A wooden soldier's boots are plain round posts, and this part gives each one a foot. It is glued down on the flat top of the base and back against the post.

Take the post's axis at the base's top as datum. The post is a 21 mm cylinder for the first 12 mm of its height and widens above that. The next post stands 30 mm to the side, with the same foot in front of it. The base's flat top ends 46.5 mm ahead of the datum, where a chamfer starts. The foot carries no weight, only a push of 5 N when the soldier is handled. We use 40,000 a year, so handling time per piece matters more than wood.

Half an egg reads as a boot cap and can be turned. Two planed spruce strips are chucked sole to sole, turned as one egg and parted off, which yields two pieces per cycle, each with a flat sole for glue. The heel is then routed and the edges are tumbled.

The cap is 26 mm wide, which leaves 4 mm between neighbours, and 13 mm high. Its tip lies 42.5 mm ahead of the post's axis, 4 mm inside the base's chamfer. The heel is hollowed to 21.1 mm, the post plus glue room, so the cap locates itself against the post. Where they meet, the cap has fallen to about 10 mm high, so it touches only the straight part of the post.

CAD program (OpenSCAD, mm):

```openscad
// Toe, its sole on z = 0 and its tip towards -y. The origin is at the egg's
// widest point, 29.5 mm ahead of the post's axis.

$fn = 96;

GLUE = 0.1;
ANKLE_D = 21;
TOE_D = 26;
TOE_Y = 29.5;
HEEL_D = 17;
TOE_BACK = 24;

module toe_profile() {
    steps = $fn / 4;
    // The side arc leaves the widest point along y and ends at the heel.
    inset = (TOE_D - HEEL_D) / 2;
    side_r = (inset^2 + TOE_BACK^2) / (2 * inset);
    side_angle = asin(TOE_BACK / side_r);

    polygon(concat(
        [for (i = [0:steps])
            let (a = -90 + 90 * i / steps)
            TOE_D / 2 * [cos(a), sin(a)]],
        [for (i = [1:steps])
            let (a = side_angle * i / steps)
            [TOE_D / 2 - side_r + side_r * cos(a), side_r * sin(a)]],
        [[0, TOE_BACK]]
    ));
}

module ankle() {
    translate([0, TOE_Y, 0])
        cylinder(d = ANKLE_D + GLUE, h = 2 * TOE_D, center = true);
}

module toe() {
    difference() {
        rotate([90, 0, 0])
            rotate_extrude(angle = 180)
                mirror([0, 1])
                    toe_profile();
        ankle();
    }
}

toe();
```
